A small colour camera has to stand on the tilting tray of a robot's camera head. Zero is the middle of the camera's body, seen from behind.

The body is 20 mm wide, 20 high and 16 deep, weighs 14 g, and has an M2 thread running across it, 5 mm ahead of the middle. A plug sticks out 3 mm at its back. The tray's surface is 19 mm below zero, with two holes for M3 screws from above: one 16 mm to the right and 1 mm back, the other in line and 14 mm back.

On the first hole's side a bigger camera begins at 27 mm; on the other, the tray's wall at 16 mm. A lamp hangs 34 mm above the tray. Outdoors, driven over rough ground. Forty a year.

A block with a channel for the camera does it, printed in PETG standing on its foot. The camera drops in from above, so the channel is open at the top, front and back, and 20.4 mm wide. Its floor is 9 mm thick and puts the camera at the right height. One M2 screw from the side then holds it.

One tray screw lies beside the camera, so that wall is 10.8 mm thick and has the screw's deep counterbore inside it. The other wall needs only 2.8 mm. The second screw sits behind the plug, in the channel's floor. Both heads rest on 5 mm of plastic.

An M2 × 16 screw passes the thick wall and still gets 5 mm into the camera. As drawn, though, half of its 3.8 mm head hangs over the block's rounded front corner, which falls away by up to 0.7 mm. Before the block is made, that wall needs a flat seat round the screw's hole, 4.4 mm across and 1 mm deep; the screw then gets 6 mm into the camera. The block is 27 mm high, under the lamp, and its foot widens to 40 × 29 mm for a steadier stand.

The model, in build123d:

```python
"""Camera mount. The origin is on the tray's tilt axis, and the camera's middle is at (33, -27, -17). The camera looks toward -y; z is up."""

from build123d import *

CLEAR = {2: 2.4, 3: 3.4, 4: 4.5, 5: 5.5, 6: 6.6, 8: 9, 10: 11, 12: 12.5}
CRADLE_FLOOR = -36
CAMERA_X, CAMERA_Y, CAMERA_Z, CAMERA = 33, -27, -17, (20, 16, 20)
MOUNT_X0, MOUNT_X1, MOUNT_Y0, MOUNT_Y1, MOUNT_H, MOUNT_FOOT = 12, 46, -35, -8, 27, 5
MOUNT_SCREWS = [(17, -26), (CAMERA_X, -13)]
UP = (Align.CENTER, Align.CENTER, Align.MIN)

middle = ((MOUNT_X0 + MOUNT_X1) / 2, (MOUNT_Y0 + MOUNT_Y1) / 2)
with BuildPart() as mount:
    with BuildSketch(Plane.XY.offset(CRADLE_FLOOR)):
        with Locations(middle):
            RectangleRounded(MOUNT_X1 - MOUNT_X0, MOUNT_Y1 - MOUNT_Y0, 3)
    extrude(amount=MOUNT_H)
    chamfer(mount.edges().group_by(Axis.Z)[-1], 1)
    with BuildSketch(Plane.XY.offset(CRADLE_FLOOR)):
        with Locations((middle[0] - 1, middle[1])):
            RectangleRounded(MOUNT_X1 - MOUNT_X0 + 6, MOUNT_Y1 - MOUNT_Y0 + 2, 2)
    extrude(amount=MOUNT_FOOT)
    with Locations((CAMERA_X, middle[1], CAMERA_Z - CAMERA[2] / 2)):
        Box(CAMERA[0] + 0.4, MOUNT_Y1 - MOUNT_Y0, MOUNT_H, align=UP, mode=Mode.SUBTRACT)
    with Locations(*[(x, y, CRADLE_FLOOR + MOUNT_H) for x, y in MOUNT_SCREWS]):
        CounterBoreHole(CLEAR[3] / 2, 3.1, MOUNT_H - MOUNT_FOOT)
    with BuildSketch(Plane.YZ.offset(CAMERA_X)):
        with Locations((CAMERA_Y - 5, CAMERA_Z)):
            Circle(CLEAR[2] / 2)
    extrude(amount=MOUNT_H, both=True, mode=Mode.SUBTRACT)

result = mount.part
```
